- Closes an RF generator's case at top or bottom, one part for both; 1,200 a year.
- Datum: case centre in plan, x across, y rearward. Walls: 2.28 mm thick, 197 x 432 mm outside, 129.96 mm high. Height limit over both covers: 133.35 mm.
- M3 countersunk screws enter through the walls, 8.5 mm from their edges, at x = ±50 (ends) and y = 0, ±166 (sides).
- Inside the side walls, joint tabs reach 23 mm from the ends. A mains inlet at the rear wall starts 16.5 mm below the top edge.
- Level with the wall edges it holds down a switch lever, at (−70, 203) on top, (−68, 27) below. The switch opens if the cover lifts 1 mm.
- 5 g shock: the lower one passes 412 N from shelf to walls.
- At most 0.1 ohm to earth; no gap for a 12 mm finger.

The height decides the sheet. (133.35 − 129.96) / 2 leaves 1.69 mm per cover, so I take 1.52 mm 5052, laser cut and bent, which needs no dedicated tools. Powder coat is masked at laps and nut holes, so that the earth path is metal to metal.

Four lips drop inside the walls with 0.3 mm play. They carry ten pressed-in M3 nuts, as the sheet alone would hold only three threads.

Folding uses up the sheet that would cover the wall edges, so four flat corners, about 26 mm long, rest on them. Each takes 412 / 4 = 103 N, or 103 / (2.28 × 23) = 2 MPa on the side wall's edge alone.

The lips end 17 mm from the outside face. That clears the inlet by 1 mm and leaves 4.9 mm of metal beyond the nut holes. The side lips stop 5 mm short of the tabs. Relief slots 2 mm wide free the bends' ends and admit no finger. The symmetrical hole pattern fits top and bottom.

The model, in CadQuery:

```python
"""Cover. Its corners lie on the walls' edges, its four lips drop inside them."""

import math

import cadquery as cq

W, L = 197, 432
WALL = 2.28
SHEET, SHEET_R = 1.52, 1.6
COVER_PLAY, COVER_SLIT = 0.3, 2
COVER_LIP = 17
END_LIP, SIDE_LIP = 142, 376
COVER_SCREW_Z, COVER_SCREW_X = 10, 50
COVER_SCREW_Y = (-166, 0, 166)  # from the middle
M3_CLINCH = 4.2


def flange(t, r, leg, width):
    """A bend and its leg: the sheet lies on z = 0 toward -x, the leg's outside is x = 0."""
    c, s = r + t, math.sqrt(0.5)
    return (
        cq.Workplane("XZ")
        .moveTo(-c, 0)
        .threePointArc((-c + c * s, c - c * s), (0, c))
        .lineTo(0, leg)
        .lineTo(-t, leg)
        .lineTo(-t, c)
        .threePointArc((-c + r * s, c - r * s), (-c, t))
        .close()
        .extrude(width / 2, both=True)
    )


inset, bend = WALL + COVER_PLAY, SHEET + SHEET_R
cover = cq.Workplane("XY").rect(W, L).extrude(SHEET).edges("|Z").fillet(3)

for turn, half, width in ((0, W / 2, SIDE_LIP), (180, W / 2, SIDE_LIP), (90, L / 2, END_LIP), (270, L / 2, END_LIP)):
    edge = half - inset
    slit_y = (width + COVER_SLIT) / 2
    slits = (
        cq.Workplane("XY")
        .pushPoints([(edge - bend + 4, -slit_y), (edge - bend + 4, slit_y)])
        .slot2D(11, COVER_SLIT)
        .extrude(SHEET)
    )
    relief = (
        cq.Workplane("XY")
        .center(edge - bend + 5, 0)
        .rect(10, width + COVER_SLIT)
        .extrude(SHEET)
        .union(slits)
    )
    lip = flange(SHEET, SHEET_R, COVER_LIP, width).translate((edge, 0, 0))
    cover = cover.cut(relief.rotate((0, 0, 0), (0, 0, 1), turn))
    cover = cover.union(lip.rotate((0, 0, 0), (0, 0, 1), turn))

end_holes = (
    cq.Workplane("XZ", origin=(0, 0, COVER_SCREW_Z))
    .pushPoints([(-COVER_SCREW_X, 0), (COVER_SCREW_X, 0)])
    .circle(M3_CLINCH / 2)
    .extrude(L / 2, both=True)
)
side_holes = (
    cq.Workplane("YZ", origin=(0, 0, COVER_SCREW_Z))
    .pushPoints([(y, 0) for y in COVER_SCREW_Y])
    .circle(M3_CLINCH / 2)
    .extrude(W / 2, both=True)
)

result = cover.cut(end_holes).cut(side_holes)
```
